To keep a 2.6 kg unit on the wearer's back from swaying, a tab on his right ties it forward to his hip belt, and he must be able to release and reset it with one hand. It starts at a steel pin, 4 mm across, that leans 13° from upright, inward and forward with the belt's slope, and stands 128 mm behind the body's axis, 73 mm to the right and 984 mm above the floor, in a gap 42 mm high. From there it goes round the hip to a patch of loop fabric on the belt, which spans 92° to 130° from straight ahead and 959 to 1,008 mm in height; a strip of hook tape 30 mm wide will be sewn under the tab. Reckon with 40 N of pull, half the unit's weight with jolts. Quantity: 20 a year.

A pull of 40 N that has to bend round a hip suits a plain strip of cloth. At 38 × 2 mm it carries 0.5 MPa, so strength doesn't set the size. The width does: 38 mm leaves 4 mm each side of the hook tape for its seam, and passes the 42 mm gap at the pin with 2 mm to spare above and below.

The strip is laser-cut, which seals its edges. One end folds round the 4 mm pin and comes back about 24 mm along itself, where it can be sewn shut, so the tab turns freely on the pin and needs no buckle. It then runs straight to the belt and follows its curve to 97° from straight ahead, near the front end of the loop patch, so the hooks have most of the patch to grip. The tip's corners are rounded by 17 mm, nearly a half circle, because a square corner peels up first.

The part in OpenSCAD (millimetres):

```openscad
// Right side tab. The origin lies on the pin's axis, midway up the gap; z runs up along the leaning pin, x forward and y to the wearer's left.

$fn = 96;
eps = 0.01;

HIPS = [[900, -4, 0, 136, 166], [1030, 0, 0, 101, 138]];  // height, centre x and y, half depth and half width
CLOTH = 2;
BELT_T = 3;  // sailcloth between two layers of weave
LOOP_T = 1;  // the two halves of hook-and-loop, pressed shut
HOOK_T = 0.5;
FASTENER = LOOP_T + HOOK_T;
TAB_W = 38;
UNIT_AT = [-145, 0, 935];
UNIT_LEAN = 7;
TAB_POST = [11, 73, 51];
POST_D = 4;
OVER_BELT = BELT_T + FASTENER;

side = -1;  // the wearer's right
corner = 17;
radius = 70;
arc_steps = 48;

function unit(v) = v / norm(v);
function polar(angle, radius = 1) = radius * [cos(angle), sin(angle)];

// Where a level ellipse of a form faces that way.
function rim(level, way) =
    let (a = level[3], b = level[4], reach = norm([a * way.x, b * way.y]))
    [level[1] + a * a * way.x / reach, level[2] + b * b * way.y / reach, level[0]];

// The plane that touches a form where it faces that way: its origin, and its normal, which points out.
function on(form, angle, z, lift = 0) =
    let (
        way = polar(angle),
        low = rim(form[0], way),
        high = rim(form[1], way),
        rise = (high - low) / (high.z - low.z),
        out = unit(cross([-way.y, way.x, 0], rise))
    )
    [low + rise * (z - low.z) + out * lift, out];

// The plane of the side tab: through its post, square to the belt's slope.
post = UNIT_AT + [
    TAB_POST.x * cos(UNIT_LEAN) + TAB_POST.z * sin(UNIT_LEAN),
    side * TAB_POST.y,
    TAB_POST.z * cos(UNIT_LEAN) - TAB_POST.x * sin(UNIT_LEAN)
];
slope = on(HIPS, side * 110, 1000)[0] - on(HIPS, side * 110, 900)[0];
x_dir = unit(cross([0, 1, 0], slope));
z_dir = unit(slope);
axes = [x_dir, cross(z_dir, x_dir), z_dir];

// Where the tab's middle lies on the belt at that angle.
function belt_spot(angle) =
    let (
        low = axes * (on(HIPS, side * angle, 900, OVER_BELT + CLOTH / 2)[0] - post),
        high = axes * (on(HIPS, side * angle, 1000, OVER_BELT + CLOTH / 2)[0] - post),
        spot = low + (high - low) * (low.z / (low.z - high.z))
    )
    [spot.x, spot.y];

// A turn (x, y, radius) that follows the belt at that angle.
function belt_turn(angle) =
    let (
        out = axes * on(HIPS, side * angle, 1000)[1],
        centre = belt_spot(angle) - unit([out.x, out.y]) * radius
    )
    [centre.x, centre.y, -side * radius];

// The direction of a strap's straight run from one turn to the next.
function heading(from, to) =
    atan2(to.y - from.y, to.x - from.x)
    - asin((to.z - from.z) / norm([to.x - from.x, to.y - from.y]));

// From the fold round the post, along the belt, to the tip.
bend = -side * (POST_D + CLOTH) / 2;
post_turn = [0, 0, bend];
first_turn = belt_turn(124);
away = heading(post_turn, first_turn);
fold = polar(away, 24) - polar(away + 90, bend + side * (CLOTH + 0.1));
tip = belt_spot(97);
turns = [
    [fold.x, fold.y, 0],
    post_turn,
    first_turn,
    belt_turn(110),
    [tip.x, tip.y, 0]
];
headings = [for (i = [0 : len(turns) - 2]) heading(turns[i], turns[i + 1])];

// One edge of a strap that turns left all the way, that far to the left of its middle.
function strap_edge(off) =
    let (last = len(turns) - 1)
    [
        for (i = [0 : last])
            let (
                from = headings[max(i - 1, 0)],
                to = headings[min(i, last - 1)],
                sweep = (to - from + 720) % 360,
                steps = i == 0 || i == last ? 0 : arc_steps
            )
            for (k = [0 : steps])
                [turns[i].x, turns[i].y]
                + polar(from - 90 + sweep * k / max(steps, 1), turns[i].z - off)
    ];

// The edge view of the strap; the radii are those of its middle.
module strap_profile(thick) {
    near = strap_edge(thick / 2);
    far = strap_edge(-thick / 2);
    polygon(concat(near, [for (i = [len(far) - 1 : -1 : 0]) far[i]]));
}

// What comes off the corners of a strap that ends at the origin and points along x.
module round_end(width, radius) {
    rotate([90, 0, 0])
        linear_extrude(18, center = true)
            difference() {
                for (side = [-1, 1])
                    translate([0, side * width / 2])
                        square(2 * radius, center = true);
                for (side = [-1, 1])
                    translate([-radius, side * (width / 2 - radius)])
                        circle(radius + 0.2);
            }
}

difference() {
    linear_extrude(TAB_W, center = true)
        strap_profile(CLOTH);
    translate([tip.x, tip.y, 0])
        rotate([0, 0, headings[len(headings) - 1]])
            round_end(TAB_W, corner);
}
```
